This part closes the foot of a 9 mm air cylinder in a force-feedback glove and hinges it to a spindle. Datum: the hinge's centre, z along the cylinder.

- Cylinder tube: 9 mm outside, tapped M8 x 0.5, its end at z = 8.1.
- A rubber cup with the position optics, 5.4 mm across, hangs from z = 10.8 to 8. Air and wires must reach it from below.
- Two flanged bushes, 3.175 mm across, need inner faces 5.8 mm apart.
- Spindle: 5.3 mm ball, 4 mm neck, 4.8 mm collar 3.4 mm from centre. A 1.6 mm pin, 9.5 mm long, crosses the collar 4.65 mm from centre, parallel to the hinge; the legs must clear it. An 8 mm post starts at 5.6 mm. Swing, from square to the spindle: −20° (stop on post) to 120° (on collar), with 5 N 126 mm out.
- An angle sensor, 4.1 x 3 x 1.6 mm, faces the ball closely.
- Its wires and the optics' leave as one 0.8 mm lead through a leg, in a silicone sleeve 1.6 mm across. Epoxy seals the wires' hole out of the air chamber.
- Air: 6.9 bar, by a 2 mm spigot on either side; a plug closes the other.
- 20 N sideways, 64 mm out.
- 100 a year.

Nearly everything is round about one axis, so the cap is turned from aluminium bar. The fork is then milled and the holes drilled in a jig.

A 5.8 mm slot up to z = 4.1 leaves two legs for the bushes. It opens at the end and toward the palm; on the outer side a hood, 1.25 mm thick in its middle and 0.58 mm at the slot's rounded corners, joins the legs and stiffens them. The hood's end is hollowed to the spindle's collar and rests on it at 120°. A flat on the palm side makes the stop at −20°.

The sensor sits in a recess 0.4 mm deep, which holds its face about 0.3 mm off the ball. Without the recess the two would touch.

Above, a 5.4 mm well takes the rubber cup, over a 3.8 mm chamber for air and wires. Equal ports enter the chamber from both sides, so one cap serves every digit. Each port has a flat seat with a sloping wall, which aims the air fitting and stops it turning.

The thread runs out into a relief, so the tube seats on its shoulder.

The part in FreeCAD (millimetres):

```python
"""Bottom cap."""

import math

import FreeCAD as App
import Part
from FreeCAD import Vector

FLEXION = (-20, 120)
BEARING_D = 3.175
BOND = 0.05
LEAD_IN = 0.2
SEAT_PLAY = 0.02
FLEXION_BUSH_D = BEARING_D  # of the same outside diameter as a bearing elsewhere in the glove, so one reamer serves both seats
SPINDLE_COLLAR = 4.8
SHELL_D = 9
THREAD_D = 8
RELIEF_D, RELIEF_W, EDGE = 7.3, 1.1, 0.3  # the thread runs out into the relief, so the shoulder seats
CAP_END, CAP_SHOULDER, CAP_TOP = -2.4, 8.1, 10.8
FORK_GAP, FORK_FLOOR, FORK_R, FORK_SEAT = 5.8, 4.1, 1.05, FLEXION_BUSH_D + SEAT_PLAY  # the bushes slip in with retaining compound, and keep their play
CAP_FLAT, CAP_FLAT_END = 3.9, 6.8  # a flat on the palm side meets the post at -20 degrees
HOOD_Y, LEG_CHAMFER = -3.25, 3.5  # the hood's end is hollowed to the spindle's collar, and lies on it at 120 degrees: 75 MPa for 5 N, 126 mm out
RECESS_W = 4.8
RECESS_Y = (-2.4, 2.6)
RECESS_DEPTH = 0.4
WELL_D, WELL_FLOOR, PLENUM_D, PLENUM_FLOOR = 5.4, 8, 3.8, 5.1  # the gasket's cup, and the room for air and wires under it
PORT_Z, PORT_X, PORT_KEY = 6.3, 3.8, 1.2  # a plain port in a flat seat on each side, so one cap serves fingers and thumb; the seat's wall aims the air fitting
LEAD_HOLE_Y = 1.35
LEAD_HOLE_D = 1
GROMMET_AT = (-2.5, 1.7, 3.2)
GROMMET_HOLE = 1.4
BARB_DIP = 20
FITTING_D = 2
SIDES = (-1, 1)


def face(points):
    """The flat face within a closed outline."""
    return Part.Face(Part.makePolygon([*points, points[0]]))


def turned(points):
    """A piece turned about Z, from its half section (radius, z)."""
    section = face([Vector(x, 0, z) for x, z in points])
    return section.revolve(Vector(0, 0, 0), Vector(0, 0, 1), 360)


def drilled(d, at, along, depth):
    """The room that a twist drill leaves, with its point."""
    room = turned([(0, 0), (d / 2, 0), (d / 2, depth), (0, depth + 0.3 * d)])
    room.Placement = App.Placement(Vector(*at), App.Rotation(Vector(0, 0, 1), Vector(*along)))
    return room


def spigot(shoulder, end):
    """The outline of an M8 x 0.5 spigot, from its shoulder to its end."""
    way = math.copysign(1, end - shoulder)
    return [(RELIEF_D / 2, shoulder), (RELIEF_D / 2, shoulder + way * RELIEF_W), (THREAD_D / 2, shoulder + way * RELIEF_W), (THREAD_D / 2, end - way * EDGE), (THREAD_D / 2 - EDGE, end)]


PORTS = [(FITTING_D + BOND, (side * PORT_X, 0, PORT_Z), (-side, 0, 0), PORT_X - 1) for side in SIDES]  # diameter, mouth, direction, depth
LEAD_HOLES = [(LEAD_HOLE_D, (0, LEAD_HOLE_Y, PLENUM_FLOOR), (0, 0, -1), PLENUM_FLOOR - FORK_FLOOR),
              (GROMMET_HOLE, (-SHELL_D / 2, *GROMMET_AT[1:]), (1, 0, 0), (SHELL_D - FORK_GAP) / 2 + 0.3)]


def rounded_box(width, length, height, y, z):
    """A box centred on x = 0, from y and z up, with its upright edges rounded."""
    box = Part.makeBox(width, length, height, Vector(-width / 2, y, z))
    upright = [e for e in box.Edges if abs(e.tangentAt(e.FirstParameter).z) > 0.9]
    return box.makeFillet(FORK_R, upright)


def sensor_recess():
    return rounded_box(RECESS_W, RECESS_Y[1] - RECESS_Y[0], RECESS_DEPTH, RECESS_Y[0], FORK_FLOOR)


def seat_wall(y):
    """The height of the port seat's wall, which lies square to the air fitting's hose barb."""
    dip = math.radians(BARB_DIP)
    return PORT_Z - (PORT_KEY + BOND / 2) / math.cos(dip) - y * math.tan(dip)


def port_seat(side):
    r, top = SHELL_D / 2, CAP_SHOULDER + RELIEF_W / 2
    outline = [(-r, seat_wall(-r)), (r, seat_wall(r)), (r, top), (-r, top)]
    seat = face([Vector(side * PORT_X, y, z) for y, z in outline])
    return seat.extrude(Vector(side * r, 0, 0))


r = SHELL_D / 2
cap = turned([(0, CAP_END), (r, CAP_END), (r, CAP_SHOULDER), *spigot(CAP_SHOULDER, CAP_TOP), (WELL_D / 2 + LEAD_IN, CAP_TOP), (WELL_D / 2, CAP_TOP - LEAD_IN),
              (WELL_D / 2, WELL_FLOOR), (PLENUM_D / 2, WELL_FLOOR), (PLENUM_D / 2, PLENUM_FLOOR), (0, PLENUM_FLOOR)])

# the gap between the legs
cap = cap.cut(rounded_box(FORK_GAP, 2 * r, FORK_FLOOR - CAP_END, HOOD_Y, CAP_END))
cap = cap.cut(sensor_recess())

leg_chamfer = face([Vector(-SHELL_D, r + LEG_CHAMFER, CAP_END), Vector(-SHELL_D, r, CAP_END + LEG_CHAMFER),
                    Vector(-SHELL_D, r - LEG_CHAMFER, CAP_END), Vector(-SHELL_D, r, CAP_END - LEG_CHAMFER)])
cap = cap.cut(leg_chamfer.extrude(Vector(2 * SHELL_D, 0, 0)))
cap = cap.cut(Part.makeBox(2 * SHELL_D, r, r, Vector(-SHELL_D, CAP_FLAT, CAP_FLAT_END - r)))
cap = cap.cut(Part.makeCylinder(FORK_SEAT / 2, 2 * SHELL_D, Vector(-SHELL_D, 0, 0), Vector(1, 0, 0)))

# the hollow that lies on the spindle's collar
flexed = math.radians(FLEXION[1])
cap = cap.cut(Part.makeCylinder(SPINDLE_COLLAR / 2, SHELL_D, Vector(0, 0, 0), Vector(0, math.cos(flexed), -math.sin(flexed))))

for side in SIDES:
    cap = cap.cut(port_seat(side))
for hole in (*PORTS, *LEAD_HOLES):
    cap = cap.cut(drilled(*hole))

result = cap.removeSplitter()
Part.show(result)
```
